An analyzer's polymer pump has two clear acrylic blocks that stand off a metal bulkhead, each on two pins. Design the pin.

Measure from the bulkhead's front face. The block's back must sit 35 mm out and its front 65 mm out. It has a plain 6.1 mm hole right through for each pin. An M4 button-head screw, 8 mm long, clamps the block from the front. At the bulkhead, which is 6.35 mm thick, an M4 × 12 screw comes through a 4.5 mm hole from behind.

The worst load comes from a stalled pump: 86 bar on a 5 mm piston is 8.6 × 19.6 = 169 N, parallel to the bulkhead and 50 mm out from it. The piston is nearer to one pin, which takes 57% of this, 96 N. The block must not shift visibly, because the piston runs in it.

Salty buffer and polymer can drip on the pins, and they are wiped with water. 1,600 a year.

Each pin is a short cantilever that also sets the block's distance, so I turn it in one piece with a shoulder. The part behind the block is 11 mm thick and 35 mm long; the part inside is 6 mm. At 11 mm it is (11/6)⁴ = 11 times as stiff as a plain 6 mm pin, and the shoulder gives the acrylic a broad ring to rest on.

The pin's own stress is highest where the 6 mm part leaves the shoulder, 15 mm from the load: 96 × 15 / (π × 6³ / 32) = 68 MPa. That is low for stainless steel.

The thin end stops 0.1 mm short of the block's front. The screw head therefore presses on the block and pulls it against the shoulder; a longer pin would take the clamping itself and leave the block loose.

Both ends are tapped M4, about 9.5 mm deep, which is more than either screw enters. Grade 303 machines well, and passivation helps it against salty drips.

The part in CadQuery (millimetres):

```python
"""Block pin.

z = 0 is the block's front face, and the bulkhead's front face is at z = -65.
WALL (the bulkhead's front face) and BLOCK_Y (the block's front and back) are depths into the cabinet.
"""

import cadquery as cq

PITCH = 0.7  # of the tapped holes
WALL = 90
BLOCK_Y = (25, 55)

length, seat = WALL - BLOCK_Y[0], BLOCK_Y[1] - BLOCK_Y[0]
pin = (
    cq.Workplane("XY", origin=(0, 0, -length))
    .circle(11 / 2)
    .extrude(length - seat)
    .faces(">Z")
    .workplane()
    .circle(6 / 2)
    .extrude(seat - 0.1)
)


def tap(body, z, way, m, depth):
    """Cuts a tapped hole from height z, up (way 1) or down (way -1)."""
    place = cq.Workplane("XY", origin=(0, 0, z))
    thread = place.circle(m / 2).extrude(way * depth)
    core = place.circle((m - PITCH) / 2).extrude(way * (depth + 3 * PITCH))
    return body.cut(thread).cut(core)


pin = tap(pin, 0, -1, 4, 9.5)
pin = tap(pin, -length, 1, 4, 9.5)

result = pin
```
